This is the driven gear of a toy robot's main reduction and also the outer half of its slip clutch, which should let go at about 0.18 N m in both directions; one is needed a year. It meshes with a 12-tooth pinion of module 1 at 24 mm and turns on the 7.6 mm hub of a sprung star, whose four round noses, 1.2 mm in radius, stand at 75°, 105°, 255° and 285°, reach out to 14.3 mm and can spring in by 0.8 mm. From the gear's middle plane the star fills the front from -3.9 to 1.9 mm, a fixed beam lies at 4.1 mm behind, a crank passes at -4.5 mm in front, and a bush leaves a radius of 20.3 mm; the clutch runs dry.

The pinion sets 36 teeth of module 1, 37.7 mm over the tips. That leaves room for the clutch inside the gear, so it takes no extra length.

A round room of 13.5 mm radius is open to the front. Twelve notches in its wall, 30° apart, match all four noses at once. Each is a shallow V down to 14.4 mm, with flanks about 25° off the direction of travel, alike both ways, so the noses climb out by 0.8 mm and don't lock. Outside the notches 2.4 mm of rim remains below the teeth.

A web of 1.9 mm closes the back. Its hole is 7.8 mm, so the gear turns on the hub with 0.2 mm of play, kept in place between star and beam.

Nothing here needs a press fit, but the sintered PA12 piece can't go in just as it comes. Sintering holds these diameters to about ±0.2 mm, on gear and star alike. The play on the hub can then vanish, and a gear that binds there doesn't slip; the climb can come out at 0.6 to 1.0 mm, which moves the slip torque by about a quarter. So the hole is scraped out until the gear turns freely on its own star, and the pair is tried both ways with a weight on a lever before it is built in: it should let go at about 180 g on 100 mm. If it holds harder, the noses are filed back a little; if it lets go early, the star is made again with longer noses.

The model, in CadQuery:

```python
"""Gear 36. The large gear runs on the hub of the clutch star, and drives it only by its notches."""

import math
import cadquery as cq

M = 8
THICK = 7.8
ADDENDUM, DEDENDUM, BACKLASH, PRESSURE = 0.85, 1.2, 0.16, 20
BULL = 36
NOTCHES, NOTCH_ANGLE, NOTCH_CREST, NOTCH_FLOOR, CLUTCH_WEB, CLUTCH_HUB = 12, 20, 13.5, 14.4, 1.9, 7.6
NOSE_ANGLE = 75


def polar(radius, degrees):
    return radius * math.cos(math.radians(degrees)), radius * math.sin(math.radians(degrees))


def turned(*points):
    """A round body from its half section, (radius, z)."""
    return cq.Workplane("XZ").polyline(points).close().revolve(360, (0, 0, 0), (0, 1, 0))


def both_ways(*points):
    return [*points, *((r, -z) for r, z in reversed(points) if z)]


def half_tooth(teeth, radius, pressure=PRESSURE):
    """Half the angle, in degrees, that an involute tooth takes up at this radius."""
    pitch, base = teeth / 2, teeth / 2 * math.cos(math.radians(pressure))
    involute = lambda r: math.tan(a := math.acos(min(base / r, 1))) - a
    return math.degrees((math.pi / 2 - BACKLASH) / 2 / pitch + involute(pitch) - involute(radius))


def toothed(teeth, flank):
    """The outline of a gear from three points, (radius, half angle), of a flank, and the radius that its rounded roots go down to."""
    root, *points = flank
    first, half_angle = points[0]
    step = 360 / teeth
    wheel = cq.Workplane("XY").moveTo(*polar(first, -half_angle))
    for k in range(teeth):
        a = k * step
        rise, fall = ([polar(r, a + way * h) for r, h in points] for way in (-1, 1))
        wheel = (
            wheel.threePointArc(rise[1], rise[2])
            .lineTo(*fall[2])
            .threePointArc(fall[1], fall[0])
            .threePointArc(polar(root, a + step / 2), polar(first, a + step - half_angle))
        )
    return wheel.close()


def spur_outline(teeth):
    start, tip = max(teeth / 2 * math.cos(math.radians(PRESSURE)), teeth / 2 - DEDENDUM + 0.2), teeth / 2 + ADDENDUM
    return toothed(teeth, [teeth / 2 - DEDENDUM, *((r, half_tooth(teeth, r)) for r in (start, teeth / 2 + 0.15, tip))])


def double_bevel(teeth):
    """A wheel whose teeth are bevelled on both sides."""
    root, tip, half = teeth / 2 - DEDENDUM, teeth / 2 + ADDENDUM, THICK / 2
    blank = turned(*both_ways((tip + 0.3, 1.5), (root - 0.3, half), (0, half)))
    return spur_outline(teeth).extrude(half, both=True).intersect(blank)


STAR_FACE = THICK / 2 - CLUTCH_WEB


def clutch_room():
    """The notched room in the large gear, open toward -z."""
    step = 360 / NOTCHES
    room = cq.Workplane("XY", origin=(0, 0, STAR_FACE)).moveTo(*polar(NOTCH_CREST, NOSE_ANGLE - NOTCH_ANGLE / 2))
    for k in range(NOTCHES):
        a = NOSE_ANGLE + k * step
        room = (
            room.lineTo(*polar(NOTCH_FLOOR, a))
            .lineTo(*polar(NOTCH_CREST, a + NOTCH_ANGLE / 2))
            .threePointArc(polar(NOTCH_CREST, a + step / 2), polar(NOTCH_CREST, a + step - NOTCH_ANGLE / 2))
        )
    return room.close().extrude(-THICK)


result = (
    double_bevel(BULL)
    .cut(clutch_room())
    .cut(cq.Workplane("XY").cylinder(M, CLUTCH_HUB / 2 + 0.1))
)
```
